When a user loads vials, the motor is off and the carousel is turned by hand. Give it something to grip on top of the spindle.

With z 0 at the spindle's top end and z up, the spindle is 11.97 mm in diameter. It has a flat 5.5 mm from the axis, 8 mm long, centred at z -18. A bush flange, 20 mm across, ends at z -29 and doesn't turn; don't rub on it. An air cylinder 30 mm in diameter stands 50 mm from the axis, and gloved fingers must fit between. Above there is free space.

The motor may still be holding, with up to 1.2 N m. Gloves carry traces of DMF. One per machine, 50 machines a year.

Gloves with DMF on them rule out many plastics and most paints. Acetal stands it, needs no finish and turns cleanly, so the knob is turned from black rod.

A diameter of 30 mm leaves 20 mm to the air cylinder, enough for a gloved finger. At that radius 1.2 N m is 80 N round the grip. A smooth knob can't be relied on to override the motor: with a friction of about 0.3 under a glove wet with DMF, 80 N takes 270 N of squeeze, or 135 N each from thumb and fingers, where a firm pinch gives about 100 N, and so passes only 60 N. The grip therefore has six flutes, and the fingers push on their flanks for the other 20 N. They are cut 2 mm deep with a 6 mm end mill from the top down to 16 mm above the lower end, clear of the set screw, and their edges are broken by 0.5 mm. The body is 42 mm high, and its top narrows in a cone to 14 mm, with no sharp edge under the palm.

The 12 mm bore is blind and 30 mm deep. The spindle enters by 28 mm, so the knob can sit 1 mm clear of the fixed bush without touching the bore's end. The top stays closed against drips. An M4 set screw, 10 mm from the lower end, bears on the flat; the 9 mm wall gives it a long thread, which soft plastic needs.

The model, in OpenSCAD:

```openscad
// Hand knob. z = 0 is its lower end, 28 below the spindle's top end.

$fn = 96;

SHAFT = 12;
KNOB_D = 30;
KNOB_H = 42;
KNOB_BORE_L = 30;
KNOB_SCREW_Z = 10;

KNOB_CROWN = [14, 6];  // top diameter and height of the cone
// number, end mill, depth, lower end; their edges are drawn sharp, and broken by 0.5
FLUTES = 6;
FLUTE_D = 6;
FLUTE_DEEP = 2;
FLUTE_Z = 16;

// Revolves an outline of [diameter, z] about z.
module turned(profile) {
    rotate_extrude()
        polygon([for (p = profile) [p[0] / 2, p[1]]]);
}

module knob() {
    difference() {
        turned([
            [SHAFT + 1, 0],
            [KNOB_D - 2, 0],
            [KNOB_D, 1],
            [KNOB_D, KNOB_H - KNOB_CROWN[1]],
            [KNOB_CROWN[0], KNOB_H],
            [0, KNOB_H],
            [0, KNOB_BORE_L],
            [SHAFT, KNOB_BORE_L],
            [SHAFT, 0.5]
        ]);

        translate([0, 0, KNOB_SCREW_Z])
            rotate([0, 90, 0])
                cylinder(d = 4, h = KNOB_D);

        for (k = [0 : FLUTES - 1])
            rotate([0, 0, 360 * k / FLUTES])
                translate([(KNOB_D + FLUTE_D) / 2 - FLUTE_DEEP, 0, FLUTE_Z])
                    cylinder(d = FLUTE_D, h = KNOB_H - FLUTE_Z);
    }
}

knob();
```
